- Strap that holds a cross beam down on a plastic boat hull, yet lets the hull grow along its length.
- Datum: beam axis, which lies across the boat.
- The beam wears a smooth plastic sleeve of 56 mm diameter.
- The sleeve rests in a saddle 44 mm wide and 124 mm long, whose top is 18 mm below the axis. M8 inserts sit 49 mm fore and aft of the axis.
- Between -10 and 50 °C the hull moves 6.7 mm each way against the beam.
- A 63 mm collar on the sleeve runs beside the strap, with 0.5 mm of play.
- When the boat is lifted by its frame, one hull of 46 kg hangs on four straps, or 113 N each if shared evenly.
- Salt water; 200 a year.

A round strap would grip the sleeve and make the hull bow as it warms. This one is stretched: 70 mm wide inside for a 56 mm sleeve, which allows 7 mm each way against the 6.7 mm needed. Its flat top clears the sleeve by 0.3 mm, so the beam slides but hardly rattles.

It is a strip of 316 stainless steel, 44 x 3 mm, as wide as the saddle. With 113 N in the middle of a 73 mm span, even a loose strip would see 2.06 N m on 66 mm³, or 31 MPa.

The blank is cut by laser, its feet are bent and the bow is rolled to 28 mm inside. The 9 mm holes are drilled last, because bending scatter would otherwise shift them off the inserts, 98 mm apart.

The part in build123d (millimetres):

```python
"""Aft beam clamp. The origin is on the beam's axis, which lies along x; y runs along the boat, z up. DECK_Z and BEAM_Z are heights above the keel."""

import math
from build123d import *

SIDES = (1, -1)  # one foot each way along y
CLEAR = {3: 3.4, 3.5: 3.9, 4: 4.5, 4.8: 5.3, 5: 5.5, 6: 6.6, 8: 9, 12: 13.5}  # clearance hole for each screw
DECK_Z = 482
BEAM_Z = 520
CLAMP_W = 44
CLAMP_L = 116
CLAMP_BOLT_X = 49
CLAMP_T = 3
SADDLE_H = 20
SLIDE, SLIDE_PLAY = 7, 0.3  # a hull grows 6.7 each way against the frame from -10 to 50 C, so the aft beam slides in its clamps
JOURNAL_D = 56


def tangents(points):
    """For each corner (x, y) or (x, y, radius) of a closed outline: the corner, or the start, middle and end of its arc."""
    corners, stops = [Vector(p[0], p[1]) for p in points], []
    for k, p in enumerate(points):
        here, radius = corners[k], p[2] if len(p) > 2 else 0
        a, b = (corners[k - 1] - here).normalized(), (corners[(k + 1) % len(points)] - here).normalized()
        half = math.acos(max(-1, min(1, a.dot(b)))) / 2
        run = radius / math.tan(half)
        stops.append([here + a * run, here + (a + b).normalized() * radius * (1 / math.sin(half) - 1), here + b * run] if radius else [here])
    return stops


def rounded(points, plane=Plane.XY):
    """That outline as a face on a plane."""
    stops, edges = [[plane.from_local_coords(v) for v in stop] for stop in tangents(points)], []
    for stop, after in zip(stops, stops[1:] + stops[:1]):
        if len(stop) == 3:
            edges.append(Edge.make_three_point_arc(*stop))
        if (after[0] - stop[-1]).length > 1e-6:
            edges.append(Edge.make_line(stop[-1], after[0]))
    return Face(Wire(edges))


def inset(points, depth):
    """A counter-clockwise outline with its sides moved in by one depth, or each by its own."""
    depths = depth if isinstance(depth, list) else [depth] * len(points)
    corners, out = [Vector(p[0], p[1]) for p in points], []
    for k, p in enumerate(points):
        a, b = (corners[k] - corners[k - 1]).normalized(), (corners[(k + 1) % len(points)] - corners[k]).normalized()
        turn = a.cross(b).Z
        corner = corners[k] + (b * depths[k - 1] - a * depths[k]) / turn
        radius = p[2] if len(p) > 2 else 0
        out.append((corner.X, corner.Y, max(radius - math.copysign(1, turn) * (depths[k - 1] + depths[k]) / 2, 0) if radius else 0))
    return out


def strip(path, thickness):
    """The outline of a strip that is bent along a centre line of corners (y, z, radius)."""
    def edge(line):
        ends = [Vector(p[0], p[1]) for p in (line[0], line[1], line[-2], line[-1])]
        first, last = (end - (b - a).normalized().cross(Vector(0, 0, -1)) * thickness / 2 for end, a, b in ((ends[0], *ends[:2]), (ends[3], *ends[2:])))
        return [(first.X, first.Y), *(inset(line[k - 1:k + 2], -thickness / 2)[1] for k in range(1, len(line) - 1)), (last.X, last.Y)]
    return edge(path) + edge(path[::-1])


def both_ways(half):
    """A centre line from its half at +y."""
    return [(-p[0], *p[1:]) for p in reversed(half)] + list(half)


def prism(points, start, end, plane=Plane.XY, mode=Mode.ADD):
    """Extrudes an outline between two levels over a plane."""
    extrude(rounded(points, plane.offset(start)), amount=end - start, dir=plane.z_dir, mode=mode)


def drill(points, d, level, depth, plane=Plane.XY):
    """Holes that go down from a level over a plane."""
    with Locations([plane.location * Pos(x, y, level - depth / 2) for x, y in points]):
        Cylinder(d / 2, depth, mode=Mode.SUBTRACT)


CLAMP_FOOT, CLAMP_R = DECK_Z + SADDLE_H - BEAM_Z, (JOURNAL_D + CLAMP_T) / 2


def clamp_path(slide=0, play=0):
    foot = CLAMP_FOOT + CLAMP_T / 2
    return both_ways([(CLAMP_R + slide, CLAMP_R + play, CLAMP_R), (CLAMP_R + slide, foot, 1.75 * CLAMP_T), (CLAMP_L / 2, foot)])


path = clamp_path(SLIDE, SLIDE_PLAY)

with BuildPart() as strap:
    prism(strip(path, CLAMP_T), -CLAMP_W / 2, CLAMP_W / 2, Plane.YZ)
    drill([(0, s * CLAMP_BOLT_X) for s in SIDES], CLEAR[8], CLAMP_FOOT + CLAMP_T, CLAMP_T)

result = strap.part
```
